- The visible top of a pool robot, which also holds its lid and is what the owner lifts it by.
- Datum: floor, midway between axles; x right, y forward, z up (mm).
- Chassis posts: sockets at (±119, 50) and (±118, -58), floor at z 140; 3.9 screws come up through them. The one at (119, 50) is 9 across and locates the shell; the one at (-119, 50) is a slot, 10.4 in x and 9 in y, that squares it; the rear two are looser, 9.6 across on the right and 10.4 x 9.8 on the left.
- Deck: rests on the plane z = 205 - 0.11 y; 2.9 screws from below at (±115, 90), (±113, 138). Its finger pocket, 114 wide, hangs through that plane from y 123 to 147.7.
- Hinge cover: 6 mm bosses down to z 215 at y -142, x -44, 0, 44.
- Grip piece under the handle: screws at (±44.5, 159), seats at z 214.3.
- Lid cords, 1.5 mm, pass at (±113.5, 24).
- The lid's underside, 209 x 169 centred on y -22, must pass through, with the ears for its cords, which reach x ±108.9 at y -72.
- Tracks run outside x ±163. The side frames reach x ±162 and lie under the skirt: their tops are at z 105 at y 62, and at z 124 at y 167.5.
- Lifting: 160 N at the handle, nose up by about 48°.
- Sun, pool chemicals, wet hands.
- Needed: 40,000 a year.

The part is seen, stands in the sun and takes the whole lifting load, so it is moulded in ASA with a 2.8 mm wall.

- The handle is the shell's own front hoop, with a slot behind it for the fingers. The grip piece bears up against it.
- A pull of 160 N would bend the hoop's ends. A 2 mm knee under each end leads it into the flank, and two ribs splayed at 35° tie each front post to the flank.
- Four bosses of 8.6 mm stand in the chassis's sockets and take screws from below, so none shows.
- The opening is 219 mm wide, which leaves 0.6 mm beside each ear of the lid's underside.
- The skirt is 315 mm wide at most and stays 5 mm inside the tracks. Its edge falls from the rear to a low point on each side.
- The posts are cored from above, to keep their walls thin and free of sink marks.

CAD program (CadQuery, mm):

```python
"""Shell."""

import math
import cadquery as cq

WALL = 2.5
DRAFT = 1
LEAST_DRAFT = 0.6
CORNER_R = 1.2
PLAY = 0.2
LEAD_IN = 0.5
SMALL_SCREW, LARGE_SCREW = 2.9, 3.9  # thread-forming screws, A4
PILOT = {SMALL_SCREW: 2.3, LARGE_SCREW: 3.1}
CLEAR = {SMALL_SCREW: 3.2, LARGE_SCREW: 4.3}
BOSS = {SMALL_SCREW: 6.4, LARGE_SCREW: 8.6}
POSTS, POST_TOP = [(119, 50), (118, -58)], 140
SHELL_ROWS = [(121, 0.253, 157.5, -173.5, 226), (131, 0.236, 156.5, -172.5, 225), (140, 0.221, 155.5, -170.5, 224), (149, 0.206, 153.5, -163.5, 223),
              (160, 0.187, 151.5, -159, 221), (174, 0.163, 148, -155, 218), (189, 0.137, 142, -152, 213), (205, 0.11, 134, -149, 206),
              (217, 0.11, 128, -143, 199), (228, 0.11, 118, -133, 192), (236.5, 0.11, 98, -115, 180), (241.5, 0.11, 70, -90, 152)]
SHOULDER = SHELL_ROWS[7]
FULL_REAR, FULL_FRONT = 4.6, 7.5  # how square the plan's corners are
SKIRT_EDGE = [(-200, 175, 0), (62, 110.8, 14), (118, 121.5, 120), (180, 146, 24), (212, 118, 20), (240, 100, 0)]  # y, z, radius
HOOP_Y, OPENING_HALF, OPENING_REAR = 148, 109.5, -131
FACET = [(139, 162, 143), (139, 192, 130.8), (62, 174, 144.6)]  # y, z, x of the sunken facet on each flank
SHELL_WALL = 2.8
BRACE_T, TIE_Z, TIE_ANGLE = 2, 165, 35  # ribs that lead the handle's pull into the flanks and the front posts
KNEE_Y, KNEE = HOOP_Y + SHELL_WALL / 2, [(108, 188), (149, 144)]  # x and z of the free edge of the knee under each end of the hoop
HINGE = (-142, 223)
HINGE_SCREWS = (-44, 0, 44)
TETHER_D = 1.5
TETHER_SHELL = (113.5, 24)
DECK_SCREWS = [(115, 90), (113, 138)]
POCKET_HALF = 54
GRIP_Z = 218.5
GRIP_R = 7
GRIP_T = 2.8
GRIP_SCREW = (44.5, 159)
FLAT = cq.Plane.named("XY")
SIDE, BACK = cq.Plane.named("YZ"), cq.Plane.named("XZ")  # sketches of y and z, along +x; sketches of x and z, along -y


def tan(degrees):
    return math.tan(math.radians(degrees))


def both(places):
    """Each place and its twin on the left."""
    return [(side * x, *rest) for x, *rest in places for side in (1, -1)]


def rect(x0, x1, y0, y1, r=0):
    return [(x0, y0, r), (x1, y0, r), (x1, y1, r), (x0, y1, r)]


def group(solids):
    """Several solids on one workplane."""
    return cq.Workplane().newObject(solids)


def outline(corners, grow=0):
    """A closed wire through corners (u, v, radius), anticlockwise, moved outward by grow."""
    spots, arcs = [cq.Vector(u, v, 0) for u, v, _ in corners], []
    for k, (_, _, r) in enumerate(corners):
        a, b = (spots[k] - spots[k - 1]).normalized(), (spots[(k + 1) % len(spots)] - spots[k]).normalized()
        turn = math.atan2(a.cross(b).z, a.dot(b))
        tip = spots[k] + cq.Vector(a.y + b.y, -a.x - b.x, 0) * (grow / (1 + a.dot(b)))
        r = r and max(r + grow * math.copysign(1, turn), 0.3)
        reach = r * math.tan(abs(turn) / 2)
        arcs.append((tip - a * reach, tip + (b - a).normalized() * (r / math.cos(turn / 2) - r), tip + b * reach) if r else (tip,))
    edges = []
    for before, arc in zip(arcs[-1:] + arcs, arcs):
        edges.append(cq.Edge.makeLine(before[-1], arc[0]))
        if len(arc) > 1:
            edges.append(cq.Edge.makeThreePointArc(*arc))
    return cq.Wire.assembleEdges(edges)


def prism(corners, start, end, draft=0, grow=0, plane=FLAT):
    """The outline at start, drawn to end and narrowing by draft on its way."""
    low, high = (cq.Location(plane) * cq.Location(cq.Vector(0, 0, height)) for height in (start, end))
    first = outline(corners, grow).moved(low)
    if not draft:
        return cq.Solid.extrudeLinear(first, [], plane.zDir * (end - start))
    last = outline(corners, grow - abs(end - start) * tan(draft)).moved(high)
    return cq.Solid.makeLoft([first, last], True)


def across(corners, half=300):
    """A side view, drawn across the robot."""
    return prism(corners, -half, half, plane=SIDE)


def peg(at, d, length, draft=DRAFT):
    """A round upright boss or hole, d across where it starts, narrowing by draft."""
    if not draft:
        return cq.Solid.makeCylinder(d / 2, length, cq.Vector(*at))
    return cq.Solid.makeCone(d / 2, d / 2 - length * tan(draft), length, cq.Vector(*at))


def pilot(at, screw, depth):
    """The cored hole of a thread-forming screw, with its lead-in."""
    r = PILOT[screw] / 2
    return (
        cq.Workplane("XZ")
        .polyline([(0, -LEAD_IN), (r + LEAD_IN, -LEAD_IN), (r + LEAD_IN, 0), (r, LEAD_IN), (r - (depth - LEAD_IN) * tan(LEAST_DRAFT), depth), (0, depth)])
        .close()
        .revolve(360, (0, 0, 0), (0, 1, 0))
        .translate(at)
        .val()
    )


def evenly(rows, count, across_of):
    """So many rows at even steps along the line that across_of draws, on curves through the given rows that never overshoot."""
    steps = [math.dist(across_of(a), across_of(b)) for a, b in zip(rows, rows[1:])]
    rates = [[(v - u) / h for u, v in zip(a, b)] for a, b, h in zip(rows, rows[1:], steps)]
    slopes = [rates[0], *([2 * p * q / (p + q) if p * q > 0 else 0 for p, q in zip(a, b)] for a, b in zip(rates, rates[1:])), rates[-1]]
    out = []
    for i in range(count):
        s, k = i * sum(steps) / (count - 1), 0
        while k < len(steps) - 1 and s > steps[k]:
            s, k = s - steps[k], k + 1
        t, h = s / steps[k], steps[k]
        out.append([(1 + 2 * t) * (1 - t) ** 2 * a + t * (1 - t) ** 2 * h * p + t * t * (3 - 2 * t) * b + t * t * (t - 1) * h * q for a, b, p, q in zip(rows[k], rows[k + 1], slopes[k], slopes[k + 1])])
    return out


def shoulder_z(y):
    return SHOULDER[0] - SHOULDER[1] * y


def plan_spot(row, degrees):
    height, slope, half, rear, front = row
    c, s = math.cos(math.radians(degrees)), math.sin(math.radians(degrees))
    full = FULL_FRONT if s > 0 else FULL_REAR
    r = (abs(c) ** full + abs(s) ** full) ** (-1 / full)
    y = r * s * (front if s > 0 else -rear)
    return cq.Vector(r * c * half, y, height - slope * y)


def shell_body(wall=0):
    """The white shell as a closed dome, or the room so far inside it."""
    sections, rows = [], evenly(SHELL_ROWS, 26, lambda row: (row[0], row[2]))
    for k, (height, slope, half, rear, front) in enumerate(rows):
        low, high = rows[max(k - 1, 0)], rows[min(k + 1, len(rows) - 1)]
        lean = math.atan2(low[2] - high[2], high[0] - low[0])
        inset = wall * math.cos(lean)
        row = (height - wall * math.sin(lean), slope, half - inset, rear + 1.1 * inset, front - inset)
        spots = [plan_spot(row, 90 + 9 * j) for j in range(40)]
        sections.append(cq.Wire.assembleEdges([cq.Edge.makeSpline(spots, periodic=True, parameters=list(range(41)))]))
    return cq.Solid.makeLoft(sections)


def over_shoulder(drop=0, front=HOOP_Y):
    """All above the shell's flat top, as far forward as the handle."""
    y = front + drop
    return across([(-220, shoulder_z(-220) - drop, 0), (y, shoulder_z(y) - drop, 0), (y + 3, 300, 0), (-220, 300, 0)])


def under_skirt():
    return across([(-200, 20, 0), (240, 20, 0), *reversed(SKIRT_EDGE)])


def facets(sink=0):
    """The sunken facet on each flank, which runs out toward the rear."""
    low, high, tail = (cq.Vector(x - sink, y, z) for y, z, x in FACET)
    normal = (high - low).cross(tail - low).normalized()
    plane = cq.Plane(low, (tail - low).normalized(), normal if normal.x > 0 else normal * -1)
    spots = [plane.toLocalCoords(p) for p in (low, low + (high - low) * 1.2, low + (high - low) * 1.2 + (tail - low) * 1.3, low + (tail - low) * 1.3)]
    right = prism([(p.x, p.y, 5) for p in spots], 0, 12, -40, sink * 0.6, plane)
    return [right, right.mirror("YZ")]


def shell_wells(grow=0):
    """The cores of the posts that stand on the chassis, and the seats of the hinge cover's bosses."""
    return ([peg((x, y, POST_TOP + 15 - grow), 7.4 + 2 * grow, 70, -LEAST_DRAFT) for x, y in both(POSTS)]
            + [peg((x, HINGE[0], HINGE[1] - 8 - grow), 6.2 + 2 * grow, 10, -DRAFT) for x in HINGE_SCREWS])


def basket_opening():
    corners = [(OPENING_HALF, OPENING_REAR, 44), (OPENING_HALF, HOOP_Y - 6, 14)]
    return prism(corners + [(-x, y, r) for x, y, r in reversed(corners)], 180, 230)


def finger_room():
    return prism(rect(-POCKET_HALF, POCKET_HALF, HOOP_Y - 12, HOOP_Y + 4, 0.5), 170, GRIP_Z, 3, WALL + 2)


def knee_side():
    """The right knee as seen from behind, drawn through the robot."""
    (x0, z0), (x1, z1) = KNEE
    return prism([(x0, z0, 0), (x1, z1, 0), (x1 + 10, z1, 0), (x1 + 10, z0, 0)], -200, 0, plane=BACK)


def shell_braces():
    """On each side a knee under the hoop's end, and two splayed ties from the front post to the flank."""
    (x, y), (_, high), (_, low) = POSTS[0], *KNEE
    knee = knee_side().intersect(prism(rect(-200, 200, KNEE_Y - BRACE_T / 2, KNEE_Y + BRACE_T / 2), high, low, LEAST_DRAFT))
    tie = prism(rect(3, 45, -BRACE_T / 2, BRACE_T / 2), shoulder_z(y), TIE_Z, LEAST_DRAFT)
    right = [knee, *(tie.moved(cq.Location(cq.Vector(x, y, 0), cq.Vector(0, 0, 1), way * TIE_ANGLE)) for way in (1, -1))]
    return right + [brace.mirror("YZ") for brace in right]


# the room inside the shell: its right half, rounded under the shoulder and the hoop, then mirrored
room = (
    cq.Workplane(obj=shell_body(SHELL_WALL))
    .intersect(cq.Workplane().box(200, 500, 300, centered=(False, True, False)))
    .cut(over_shoulder(SHELL_WALL))
    .edges("%BSPLINE")
    .filter(lambda e: e.Center().x > 1 and e.Center().z > 170)
    .fillet(CORNER_R)
    .mirror("YZ", union=True)
    .cut(group(shell_wells(2.2)))
    .cut(group(facets(SHELL_WALL)))
    .cut(group(shell_braces()))
    .cut(group(
        [peg((x, y, shoulder_z(y) - 4), 7, 3, -DRAFT) for x, y in both(DECK_SCREWS)]
        + [peg((x, y, POST_TOP), BOSS[LARGE_SCREW], 14, -DRAFT) for x, y in both(POSTS)]
        + [peg((*spot, GRIP_Z - GRIP_R + GRIP_T), BOSS[SMALL_SCREW] - 0.6, 12, -DRAFT) for spot in both([GRIP_SCREW])]
    ))
)

# the shell, with the rim of its flat top rounded
shell = (
    cq.Workplane(obj=shell_body())
    .cut(over_shoulder())
    .faces("%PLANE")
    .filter(lambda f: f.normalAt().z > 0.9)
    .sort(lambda f: f.Area())[-1]
    .edges()
    .filter(lambda e: e.geomType() != "LINE")
    .fillet(3)
    .cut(group([under_skirt(), *facets()]))
    .cut(room)
    .cut(group([basket_opening(), finger_room(), *shell_wells()]))
    .cut(group(
        [pilot((x, y, POST_TOP), LARGE_SCREW, 16) for x, y in both(POSTS)]
        + [pilot((*spot, GRIP_Z - GRIP_R + GRIP_T), SMALL_SCREW, 7.3) for spot in both([GRIP_SCREW])]
        + [peg((x, y, shoulder_z(y) - 5), CLEAR[SMALL_SCREW], 7, 0) for x, y in both(DECK_SCREWS)]
        + [peg((x, y, shoulder_z(y) - 5), TETHER_D + 2 * PLAY, 7, 0) for x, y in both([TETHER_SHELL])]
        + [peg((x, HINGE[0], HINGE[1] - 11), CLEAR[SMALL_SCREW], 4, 0) for x in HINGE_SCREWS]
    ))
)

result = shell
```
